Hold 128 needle heads over their contact pads, insulated from each other. Datum: chip centre, z = 0 at the pads, z towards the wafer.

Needles: 0.103 mm wire with pointed heads.
- y 9.6: 24 at 0.8 pitch, centred.
- 0.4 pitch: y 6.6, groups of 10, 6, 6 centred on x −4.4, 1.2, 6.4; y −1.2, groups of 8, 20, 6 on −8, 0, 8.4; y −11, 48 centred.
- Each is straight to z 0.83, then leans to +y, 0.8 mm off at z 1.95.

Neighbours:
- Steel seat at z 1.95, in a recess 54 mm across, with M2 threads at (±14.3, ±14.3).
- Pins that stay in the steel: 2.5 mm at (24, 0), 2 mm at (−24, 0).
- Capacitors on the pad side at y ±20.

Nothing may touch the pads' circuit. The part is lowered over loaded needles whose heads stand up to 0.1 mm off. 15 to 85 °C; 100 a year.

Machinable ceramic insulates, laps flat and can be drilled at 0.12. I mill it from both sides, lap it to 1.8 and drill last. It then clears the pads' circuit by 0.15.

- **Holes:** 128 of 0.12, with 0.017 of play on the wire.
- **Floor:** 0.4 thick at the needles, since so fine a drill can't go through 1.8. Four grooves, 22 × 2.4, thin the plate there and give the leaning wires room. The two nearest leave a web of 0.6.
- **Funnels:** 0.32 across on the wafer side. They gather a pointed head from 0.15 aside. At 0.4 pitch they stand 0.08 apart, so they can't be much wider.
- **Outline:** 53 across, cut to 36 wide to stay off the capacitors.
- **Screws:** counterbores 0.6 deep on the pad side sink ultra-low M2 heads.
- **Pins:** a round 2.52 hole and a 2.02 slot. The unequal sizes stop the plate going on turned round.

The part in CadQuery (millimetres):

```python
"""Upper guide plate. Here z = 0 is its pad-side face, 0.15 above the pads; z points towards the wafer."""

from math import cos, radians, sin
import cadquery as cq


def ring_of(radius, count, start=0):
    angles = [radians(start + 360 * k / count) for k in range(count)]
    return [(radius * cos(a), radius * sin(a)) for a in angles]


def four(x, y):
    return [(x, y), (-x, y), (-x, -y), (x, -y)]


def spaced(count, pitch, middle=0):
    return [middle + (k - (count - 1) / 2) * pitch for k in range(count)]


CLEAR = {1.6: 1.8, 2: 2.2, 3: 3.4, 4: 4.5}
COUNTERBORE = {2: (4.3, 0.6), 3: (6.5, 3.2), 4: (8, 4.5)}
SLIP = 0.02
GROWTH = 0.2  # the second hole of a loose piece is so much longer than wide
OFFSET = 2
GUIDE_HOLE = 0.12  # 0.017 over the plated wire
NEEDLE_PITCH = 0.4
OPEN_ROW = (11.6, 24)  # y, needles at twice the pitch
CLOSE_ROWS = [(8.6, -4.4, 10), (8.6, 1.2, 6), (8.6, 6.4, 6), (0.8, -8, 8), (0.8, 0, 20), (0.8, 8.4, 6), (-9, 0, 48)]  # y, middle, needles
TIPS = [(x, OPEN_ROW[0]) for x in spaced(OPEN_ROW[1], 2 * NEEDLE_PITCH)] + [
    (x, y) for y, middle, count in CLOSE_ROWS for x in spaced(count, NEEDLE_PITCH, middle)]
HEADS = [(x, y - OFFSET) for x, y in TIPS]
HEAD_D = 68
UPPER_SCREWS = four(14.3, 14.3)
PLATE_DOWELS = ring_of(24, 2)
DOWEL_D = 2
PLATE_DOWEL_DS = (2.5, DOWEL_D)  # unequal, to key the plate
UPPER_D = 53
UPPER_W = 36
UPPER_T = 1.8
UPPER_FLOOR = 0.4
FUNNEL_D = 0.32  # gathers a needle's head from 0.15 aside
GROOVE = (22, 2.4)  # room for the bows
UPPER_GROOVES = sorted({(0, y) for _, y in HEADS})


def dowel_holes(places, *sizes, rotation=0):
    """A round hole, and a slot that points at it."""
    return (
        cq.Workplane("XY")
        .pushPoints(places[:1])
        .circle((sizes[0] + SLIP) / 2)
        .pushPoints(places[1:])
        .slot2D(GROWTH + sizes[-1] + SLIP, sizes[-1] + SLIP, rotation)
    )


floor = cq.Workplane("XY", origin=(0, 0, UPPER_FLOOR))

plate = (
    cq.Workplane("XY")
    .circle(UPPER_D / 2)
    .extrude(UPPER_T)
    .intersect(cq.Workplane("XY").box(HEAD_D, UPPER_W, UPPER_T, centered=(True, True, False)))
)
plate = plate.cut(floor.pushPoints(UPPER_GROOVES).slot2D(*GROOVE).extrude(UPPER_T))
plate = (
    plate.faces("<Z")
    .workplane(origin=(0, 0, 0))
    .pushPoints(UPPER_SCREWS)
    .cboreHole(CLEAR[2], *COUNTERBORE[2])
)
plate = (
    plate.copyWorkplane(floor)
    .pushPoints(HEADS)
    .cskHole(GUIDE_HOLE, FUNNEL_D, 90)
)
plate = plate.cut(dowel_holes(PLATE_DOWELS, *PLATE_DOWEL_DS).extrude(UPPER_T))

result = plate
```
